Design the plate that holds the servo of a cargo latch between its two bolt guides. Datum: the servo's upright output axis; x runs along the bolts.

- Four M3 standoffs hang from the deck above, at x = ±66, y = ±15.5. Screws from below clamp the guides and this plate to them. Each guide covers 36 × 40 mm, centred at x = ±66.
- The servo's body spans x = −10 to 30 and y = ±10, and passes through the plate. Its ears lie on top, with M3 screws at x = −14 and 34, y = ±5.
- Its 24 mm crank disc, below the plate, is fitted beforehand.
- An M5 threaded switch stands upright at x = 66, y = 0.
- The servo's peak torque is 2 N m. The box's weight goes straight from the guides to the standoffs.
- Damp air, vibration; 200 a year.

The crank disc is wider than the servo's body, so a closed window would not let the finished servo through. I leave the opening free on one side, and the servo slides in with 0.3 mm of clearance.

What remains beside it is a strip 9.7 mm wide. In 3 mm sheet, the peak torque of 2 N m bends it in its plane at 2,000/47 = 43 MPa, which 7075 carries easily.

Three millimetres also give the servo's M3 screws six turns of thread, so no nuts are needed behind the ears. The switch has its M5 thread in the plate too.

The plate is 168 × 40 mm and ends flush with the guides. It has two more windows, one on each side of the servo. It is laser-cut, then drilled and tapped in a jig, and anodised.

The model, in FreeCAD:

```python
"""Latch plate."""

import FreeCAD as App
import Part
from FreeCAD import Vector


def pair(x, y):
    return [(x, y), (x, -y)]


def four(x, y):
    return pair(x, y) + pair(-x, y)


M3_CLEAR = 3.4
SERVO_HOLES = pair(-14, 5) + pair(34, 5)
PLATE_T = 3
LUG_X = 66
GUIDE = (36, 40, 13)
GUIDE_SCREW_Y = 15.5


def bore(d, start, end, at):
    """Upright cylinders from start to end; at holds their x and y."""
    return [Part.makeCylinder(d / 2, end - start, Vector(x, y, start)) for x, y in at]


def block(xs, ys, zs, r):
    """A block between limits, with upright corners of radius r; one number stands for plus and minus."""
    xs, ys, zs = (v if isinstance(v, tuple) else (-v, v) for v in (xs, ys, zs))
    height = zs[1] - zs[0]
    box = Part.makeBox(xs[1] - xs[0], ys[1] - ys[0], height, Vector(xs[0], ys[0], zs[0]))
    return box.makeFillet(r, [e for e in box.Edges if e.BoundBox.ZLength > height / 2])


plate = block(LUG_X + GUIDE[0] / 2, GUIDE[1] / 2, (0, PLATE_T), 3)
cuts = [
    block((-10.3, 30.3), (-GUIDE[1], 10.3), (0, PLATE_T), 3),  # the servo slides in from the side
    block((-56, -22), 8, (0, PLATE_T), 4),
    block((42, 58), 8, (0, PLATE_T), 4),
]
cuts += bore(3, 0, PLATE_T, SERVO_HOLES)
cuts += bore(5, 0, PLATE_T, [(LUG_X, 0)])
cuts += bore(M3_CLEAR, 0, PLATE_T, four(LUG_X, GUIDE_SCREW_Y))

result = plate.cut(cuts).removeSplitter()
Part.show(result)
```
